A toy's cell holder needs one contact at the rear end of each of two AA cells. The same piece serves both: one meets a cell's plus button, the other carries a soldered coil spring of 4.6 mm inside diameter for a cell's minus end.

Sizes are taken from the underside of the holder's roof, downward:
- the cell's axis is at 7.3;
- the contact slides up from below into a slot 9.2 wide and 0.7 deep, which ends at 12.9; toward the cell the slot is open over its middle 7, and a lip at each side holds the plate;
- the roof is 1.1 thick, with an opening of 3.4 by 0.8 over the slot.

A lead of 0.9 mm over its insulation is soldered on above the roof. The contact must not drop out when the cells are changed. It carries up to 0.75 A, and should take solder and resist corrosion from skin and damp. 600,000 a year.

The slot holds the contact on all sides but downward, so the piece must lock itself. A tag 3 wide runs up through the roof and is bent over it by 85°. That holds the plate without a rivet, and brings the tag to where the lead is soldered. A 1.5 mm hole in the tag takes the stripped wire.

The plate is 9 wide, 10.6 high and 0.5 thick, which leaves 0.2 mm in the slot both ways. A dimple, 0.5 high, sits 3.3 mm above its foot, on the cell's axis. It is 2.5 across at the top, where it meets the plus button, and 3.5 at its base, so it also centres the spring of 4.6 inside.

At 600,000 a year a progressive die dimples and blanks it from soft DC01 strip, which takes the tight bend. Nickel plating after blanking, so that the cut edges are covered too, gives a surface that solders and resists rust. It should be matt nickel, which stretches better than bright: the tag is bent later, in the holder, which stretches its outside by a third, and rust can start in fine cracks there. The plate's corners are rounded, so it finds its slot.

CAD program (CadQuery, mm):

```python
"""End contact.

X runs across the plate, Y up from its foot and Z from its back toward the cell. The underside of the holder's roof is at Y = 10.6.
CELL_Z and BAY_TOP are the heights of the cell's axis and of that underside in the whole toy.
"""

import math
import cadquery as cq

CELL_Z = 42.4
BAY_TOP = 49.7
PLATE_T, PLATE_W, PLATE_H, DIMPLE_D, DIMPLE_H = 0.5, 9, 10.6, 2.5, 0.5
TAG_W, TAG_L, TAG_HOLE, TAG_RISE, TAG_BEND = 3, 4.8, 1.5, 0.7, 85  # the tag rises through the roof, and is bent over it by so many degrees
DIMPLE_Y, TAG_HOLE_Y = CELL_Z - BAY_TOP + PLATE_H, PLATE_H + TAG_L - TAG_W / 2  # from the foot of the plate


def side(y):
    """The plane across the blank at that Y; its normal is -Y."""
    return cq.Workplane("XZ", origin=(0, y, 0))


def plate_outline(width):
    """Corners x, y and radius of a contact plate with its tag, which stands on Y = 0."""
    w, t, top = width / 2, TAG_W / 2, PLATE_H + TAG_L
    return [(-w, 0, 0.4), (w, 0, 0.4), (w, PLATE_H, 0.8), (t, PLATE_H, 0.3), (t, top, 1), (-t, top, 1), (-t, PLATE_H, 0.3), (-w, PLATE_H, 0.8)]


def contact_blank(width, dimples):
    """A contact as it leaves the die. A dimple meets a cell's button, or centres a spring"""
    corners = plate_outline(width)
    part = (
        cq.Workplane("XY")
        .polyline([c[:2] for c in corners]).close()
        .moveTo(0, TAG_HOLE_Y).circle(TAG_HOLE / 2)
        .extrude(PLATE_T)
    )
    for x, y, r in corners:
        part = part.edges(cq.selectors.NearestToPointSelector((x, y, PLATE_T / 2))).fillet(r)
    for x in dimples:
        cone = cq.Workplane(obj=cq.Solid.makeCone(DIMPLE_D / 2 + DIMPLE_H, DIMPLE_D / 2, DIMPLE_H)).translate((x, DIMPLE_Y, 0))
        part = part.union(cone.translate((0, 0, PLATE_T))).cut(cone)
    return part


width = PLATE_W
dimples = [0]

blank, root = contact_blank(width, dimples), PLATE_H + TAG_RISE
allowance = math.radians(TAG_BEND) * 1.5 * PLATE_T

plate = blank.copyWorkplane(side(root)).split(keepTop=True)
bend = (
    side(root)
    .moveTo(0, PLATE_T / 2)
    .rect(TAG_W, PLATE_T)
    .revolve(TAG_BEND, (0, 2 * PLATE_T, 0), (1, 2 * PLATE_T, 0))
)
tag = (
    blank.copyWorkplane(side(root + allowance))
    .split(keepBottom=True)
    .translate((0, -allowance, 0))
    .rotate((0, root, 2 * PLATE_T), (1, root, 2 * PLATE_T), TAG_BEND)
)

result = plate.union(bend).union(tag)
```
